Blended water leaving a control piston must wash along a wax element, and must be stoppable if that element fails. This part guides it and provides the stop. Distances run forward from the front face of the piston's liner, which is tapped M24 × 1 for 8.5 mm. The piston carries a 15 mm hexagon head whose face stands at 4.5 mm and must land squarely at 9 mm with 23 N. The element's 8 mm tail begins at 10 mm and its bulb, 14 mm across at most, fills 15.5 to 32.3 mm; it can shift 2.2 mm back. When the head lands, a 45° cone in its face, 11.2 mm wide and 3 mm deep, takes in the tail. A surrounding cap leaves a bore of 27.8 mm at its narrowest as far as 25 mm, but at least 30 mm over the first 1.5 mm, and the water returns through it. Flow is 11.4 L/min at up to 82 °C. We need 4,000 a year.

Everything here is concentric, so it is turned from round C360 brass bar, with a 22 mm hexagon milled for the spanner. A 26 mm flange seats on the liner's face, and a relief behind it lets the M24 thread run fully home.

The hexagon head is 17.3 mm over its corners, so the bore is 18.8 mm. At 9 mm a web 1.5 mm thick with a 13 mm hole forms the seat, which the head overlaps by 1 mm at its flats. With the element's 8 mm tail in the hole, 82 mm² remains open. The web is reached by boring from both ends.

Beyond it a sleeve 21.5 mm outside, with a 1.35 mm wall, runs to 24.5 mm. It covers the first 9 mm of the bulb, so the blend has to pass along the wax before it turns back outside, where the cap leaves about 240 mm² round the sleeve and, at the tightest, 175 mm² round the flange.

The model, in OpenSCAD:

```openscad
// Upper seat. Z runs forward, with the liner's front face at Z = 25.

$fn = 96;

LINER_FRONT = 25;
FAIL_SAFE = 4.5;
HUB_END = 26.5;
OVERHEAT_HEAD = 3;
SEAT_THREAD = 24;
SEAT_END = 19;
SEAT_FLANGE = 26;
SEAT_AF = 22;
SEAT_HEX = [26.5, 31];
SLEEVE_D = 21.5;
SLEEVE_END = 49.5;
SEAT_BORE = 18.8;
REVERSE_D = 13;
REVERSE_T = 1.5;
REVERSE_SEAT = HUB_END + OVERHEAT_HEAD + FAIL_SAFE;
RELIEF = 1.5;
RELIEF_W = 1.85;
THREAD_CHAMFER = 0.7;
SLEEVE_CHAMFER = 0.3;
eps = 0.01;

// cylinder along Z between two heights
module span(z0, z1, d) {
    translate([0, 0, z0])
        cylinder(h = z1 - z0, d = d);
}

module body() {
    // thread, with its lead-in chamfer and relief
    translate([0, 0, SEAT_END])
        cylinder(h = THREAD_CHAMFER, d1 = SEAT_THREAD - 2 * THREAD_CHAMFER, d2 = SEAT_THREAD);
    span(SEAT_END + THREAD_CHAMFER, LINER_FRONT - RELIEF_W, SEAT_THREAD);
    span(LINER_FRONT - RELIEF_W, LINER_FRONT, SEAT_THREAD - RELIEF);

    // flange and hexagon
    span(LINER_FRONT, SEAT_HEX[0], SEAT_FLANGE);
    span(SEAT_HEX[0], SEAT_HEX[1], SEAT_AF / cos(30), $fn = 6);

    // the sleeve leads the blend along the wax element
    span(SEAT_HEX[1], SLEEVE_END - SLEEVE_CHAMFER, SLEEVE_D);
    translate([0, 0, SLEEVE_END - SLEEVE_CHAMFER])
        cylinder(h = SLEEVE_CHAMFER, d1 = SLEEVE_D, d2 = SLEEVE_D - 2 * SLEEVE_CHAMFER);
}

module seat() {
    difference() {
        body();
        span(SEAT_END - eps, REVERSE_SEAT, SEAT_BORE);
        // if the wax is lost, the piston's hexagon head shuts this seat
        span(REVERSE_SEAT - eps, REVERSE_SEAT + REVERSE_T + eps, REVERSE_D);
        span(REVERSE_SEAT + REVERSE_T, SLEEVE_END + eps, SEAT_BORE);
    }
}

seat();
```
